An upright guides a marking head's carriage, which slides inside it. Datum: column axis and foot; x right, y back.
- Length 495 mm, between a flange and a cap. Each is held by M8 screws at (±35, −46), (±56, −24) and (±35, 46).
- Two 16 mm rods at (±36, 0), positioned by flange and cap, need backing. They have M5 threads facing back, every 100 mm from z 47.5.
- The carriage fills x −56 to 61, y ±20. It has 11 mm slits behind the rods, and two bars leaving forwards at x ±17 to ±27.
- A scale plate, 59 x 2 mm, stands at y −52 to −50.
- Two shanks, 10 and 12 mm thick, leave to the right at y 0, and travel between z 46 and 394.
- Outside, 14 mm screw heads stand on the flange at (±68, ±40).
- Load: 250 N down, 256 mm left, 143 mm forward.

A 16 mm rod held only at its ends would bend 0.37 mm under 100 N at mid-height. So the column is a 6063-T6 extrusion with a rib behind each rod, fixed by five M5 screws. The rib is 8 mm thick where the carriage's 11 mm slit passes it. Its hollow has a 9 mm radius, larger than the rod's, so it backs the rod without dictating its spacing.

The outline is an octagon of 134 x 110 mm with 4 mm walls. Its cut corners make room for the flange's screw heads. The front is open by 55.4 mm, which clears the bars by 0.7 mm a side, and grooves beside the opening hold the scale.

After sawing, a 12.6 mm slot, 421 mm long, is milled in the right face for the two shanks. The six screw ports are extruded at tap-drill size. Anodising finishes it.

CAD program (CadQuery, mm):

```python
"""Column."""

import math
import cadquery as cq

clear = {2: 2.4, 3: 3.4, 4: 4.5, 5: 5.5, 6: 6.6, 8: 9}
table_top = 76
port_m, port_depth, port_boss = 8, 18, 7.5
port_d = 6.8  # extruded at the tap drill's size
column_corners = [(36, -55), (67, -26), (67, 26), (36, 55)]
column_length, column_wall, column_mouth, lip_chamfer = 495, 4, 27.7, 1
column_channel = (19, 1)
column_ports = [(s * x, y) for s in (1, -1) for x, y in ((35, -46), (56, -24), (35, 46))]
flange_t = 12
column_z = table_top + flange_t
side_slot_w, side_slot = 12.6, (127, 548)
scale_t = 2
scale_y = -52
scale_w = 59
rod_d = 16
rod_x = 36
rib_line = [(4, 0), (4, 20), (6.5, 41), (6.5, 48)]
rib_seat_r = 9
rod_screw_pitch = 100
rod_screw_seat = 41
rod_screw_sink = 9.5
rod_screw_zs = [column_length / 2 + rod_screw_pitch * k for k in range(-2, 3)]


def mirrored(line):
    """A closed outline from its right half."""
    return [*line, *((-x, y) for x, y in reversed(line))]


def prism(corners):
    """A bar as long as the column, from corners (x, y)."""
    return cq.Workplane("XY").polyline(corners).close().extrude(column_length)


rod_spots = [(-rod_x, 0), (rod_x, 0)]
rod_screws = [(x, z) for x, _ in rod_spots for z in rod_screw_zs]


def column_profile():
    """An octagon that is open at the front, with a channel in each slanted face, six screw ports, grooves for the scale plate and a rib behind each rod."""
    (x0, front), (x1, y1) = column_corners[:2]
    outline = mirrored(column_corners)
    inside = (
        cq.Workplane("XY")
        .polyline(outline)
        .close()
        .offset2D(-column_wall)
        .extrude(column_length)
        .edges("|Z")
        .fillet(3)
    )
    body = prism(outline).edges("|Z").fillet(2).cut(inside)
    body = body.union(cq.Workplane("XY").pushPoints(column_ports).circle(port_boss).extrude(column_length))
    for s in (1, -1):
        body = body.union(prism([(s * x, y) for x, y in ((column_mouth, -53), (35, -53), (35, -46), (column_mouth, -46))]))
        body = body.union(prism([(s * x, y) for x, y in ((56, -24), (53, -36), (65, -25), (65, -19))]))
        body = body.union(prism([(s * rod_x + x, y) for x, y in mirrored(rib_line)]))
        for t in (1, -1):
            angle = s * t * math.degrees(math.atan2(y1 - front, x1 - x0))
            body = body.cut(
                cq.Workplane("XY")
                .transformed(offset=(s * (x0 + x1) / 2, t * (front + y1) / 2, 0), rotate=(0, 0, angle))
                .rect(column_channel[0], 2 * column_channel[1])
                .extrude(column_length)
            )
    # a little wider than the rods, whose spacing is set by the flange and the cap
    seats = [(x, rod_d / 2 - rib_seat_r) for x, _ in rod_spots]
    body = body.cut(cq.Workplane("XY").pushPoints(seats).circle(rib_seat_r).extrude(column_length))
    body = body.cut(prism(mirrored([(column_mouth + 2 * lip_chamfer, front - lip_chamfer), (column_mouth, front + lip_chamfer), (column_mouth, -40)])))
    body = body.cut(
        cq.Workplane("XY")
        .center(0, scale_y + scale_t / 2)
        .rect(scale_w + 0.6, scale_t + 0.4)
        .extrude(column_length)
    )
    return body.cut(cq.Workplane("XY").pushPoints(column_ports).circle(port_d / 2).extrude(column_length))


back = column_corners[-1][1]
column = column_profile()
column = column.cut(
    cq.Workplane("YZ", origin=(column_corners[1][0], 0, sum(side_slot) / 2 - column_z))
    .slot2D(side_slot[1] - side_slot[0], side_slot_w, 90)
    .extrude(-column_wall - 0.5)
)
for z in (0, column_length - port_depth - 2):
    column = column.cut(
        cq.Workplane("XY", origin=(0, 0, z))
        .pushPoints(column_ports)
        .circle(port_m / 2)
        .extrude(port_depth + 2)
    )
for d, depth in ((clear[5], back), (rod_screw_sink, back - rod_screw_seat)):
    column = column.cut(
        cq.Workplane("XZ", origin=(0, back, 0))
        .pushPoints(rod_screws)
        .circle(d / 2)
        .extrude(depth)
    )

result = column
```
